A pedal or hand grip turns freely on this pin, which screws into the right-hand crank of an exercise trainer. The datum is the crank's outer face.

1. The crank's eye is threaded 1/2 inch x 20, right-hand, and is 15 mm deep.
2. The pedal brings two plain bushes of 12 mm bore. Their 20 mm flanges are 84 mm apart over their outer faces.
3. A strap loop stands 7.4 mm beyond the pedal's body toward the crank and must clear it by at least 5 mm. The body begins 1 mm inside the flange's face.
4. The pedal must come off for service and must not slide off in use.
5. Technicians use a 15 mm pedal spanner, up to 10 mm wide.
6. 400 N acts at the pedal's middle.
7. Indoors, handled with damp hands.
8. 8,000 a year.

Every feature is round except the spanner's flats, so the pin is turned from C45 bar, its flats milled and the whole blackened.

An 18 mm collar, 14 mm long, seats on the crank. The flats take its first 10.5 mm, and the last 3.5 mm stay round for the bush's flange to run on. With 0.3 mm of play this leaves the strap loop 7.9 mm clear of the crank. Flats of only 10 mm would give a spanner 10 mm wide no clearance between the crank and the collar's round part; these give it 0.5 mm.

The journal is 11.95 mm, which gives the bushes 0.05 mm of play. A circlip groove at 98.6 mm leaves 0.3 mm at each end of the pedal, and the clip comes off with pliers.

The weakest section is the 10.8 mm relief behind the thread, which lets the collar seat flat. There 400 N × 56.3 mm = 22.5 N m gives 182 MPa, before tightening. Even normalised C45 yields at about 300 MPa.

But the pin turns under the load, so this bending reverses at every turn. Smooth normalised C45 endures about 280 MPa of that, and the relief's sharp corners roughly halve it to 140 MPa: a loose pin would crack there in time. It must be tightened to 35 N m, as bicycle pedals are. That clamps the collar with about 35 N m / (0.2 × 12.7 mm) = 13.8 kN, or 151 MPa of steady pull in the relief. The collar then lifts only beyond about 13.8 kN × 3.2 mm = 44 N m, so under 22.5 N m it stays seated and takes most of the bending.

The part in CadQuery (millimetres):

```python
"""Right spindle."""

import cadquery as cq

RELIEF_W = 2.15
CLIP_GROOVE_W = 1.1
SPINDLE_GROOVE = 11.5
PEDAL_THREAD = 12.7
PEDAL_THREAD_L = 15
PEDAL_RELIEF = 10.8
COLLAR_D, COLLAR_L, COLLAR_AF, COLLAR_FLAT, JOURNAL_D, JOURNAL_END = 18, 14, 15, 10.5, 11.95, 88  # the flats give a 10 mm spanner 0.5 of clearance
BUSH_T = 1
BUSH_SPAN = 82
PEDAL_PLAY = 0.3


def turned(*profile):
    """A body of revolution about Z through points (radius, z)."""
    return cq.Workplane("XZ").polyline(profile).close().revolve(360, (0, 0), (0, 1))


SPINDLE_CLIP = COLLAR_L + BUSH_SPAN + 2 * (BUSH_T + PEDAL_PLAY)


def spindle_profile():
    """The pedal spindle as turned; its collar seats on Z = 0."""
    thread, collar, journal, groove, end = PEDAL_THREAD / 2, COLLAR_D / 2, JOURNAL_D / 2, SPINDLE_GROOVE / 2, COLLAR_L + JOURNAL_END
    relief = PEDAL_RELIEF / 2
    return [
        (0, -PEDAL_THREAD_L),
        (thread - 0.8, -PEDAL_THREAD_L),
        (thread, 0.8 - PEDAL_THREAD_L),
        (thread, -RELIEF_W),
        (relief, -RELIEF_W),
        (relief, 0),
        (collar, 0),
        (collar, COLLAR_L),
        (journal, COLLAR_L),
        (journal, SPINDLE_CLIP),
        (groove, SPINDLE_CLIP),
        (groove, SPINDLE_CLIP + CLIP_GROOVE_W),
        (journal, SPINDLE_CLIP + CLIP_GROOVE_W),
        (journal, end - 0.6),
        (journal - 0.6, end),
        (0, end),
    ]


flats = (
    cq.Workplane("XY")
    .pushPoints([(way * COLLAR_AF, 0) for way in (-1, 1)])
    .box(COLLAR_AF, COLLAR_D, COLLAR_FLAT, centered=(True, True, False))
)
pin = turned(*spindle_profile()).cut(flats)

result = pin
```
